At least 14 mL of buffer must surround an electrode that hangs below a pump block, in a cup that users pull off, rinse in warm water and refill by eye. With the block's underside as datum, a round boss of 28 mm diameter reaches 10 mm down and carries an O-ring of 2 mm cord in a groove 25 mm across, 5.5 mm down; a nozzle and the electrode beside it end 20 mm down. The drip tray's floor is 69 mm down, and the cup has to drop clear of the nozzle before it comes forward. One per instrument makes 400 a year.

Users need to see the level, so the jar is clear acrylic. It is round and only 400 are made a year, so turning from cast rod and polishing avoids a mould.

The bore is 28.55 mm. It squeezes the O-ring from 2 to 1.78 mm, or 11%, enough to hold the jar yet easy to pull. The mouth flares to 29.95 mm to lead the ring in.

Height is bounded by removal: a 22 mm drop must fit above the tray. At 43 mm the jar still clears the tray by 4 mm.

A groove outside, 28 mm up, marks the fill. Above the 2.5 mm floor that is 25.5 × 640 mm² = 16.3 mL, and the nozzle dips about 5 mm into it. A 2.5 mm hole just above the mark lets excess buffer out before it reaches the seal.

The model, in CadQuery:

```python
"""Anode jar. z = 0 is its base, 43 mm below the block's underside, and z points up."""

import cadquery as cq

JAR_BORE = 28.55
JAR_HEIGHT = 43

# corners (diameter, z)
profile = [(0, 0), (33, 0), (34, 0.5), (34, 28), (33.4, 28), (33.4, 28.8), (34, 28.8), (34, JAR_HEIGHT), (JAR_BORE + 1.4, JAR_HEIGHT),
           (JAR_BORE, JAR_HEIGHT - 2), (JAR_BORE, 2.5), (0, 2.5)]  # the groove marks 16 mL

jar = (
    cq.Workplane("XZ")
    .polyline([(d / 2, z) for d, z in profile])
    .close()
    .revolve(360, (0, 0, 0), (0, 1, 0))
)

overflow = cq.Workplane("XZ", origin=(0, -18, 31)).circle(2.5 / 2).extrude(-6)

result = jar.cut(overflow)
```
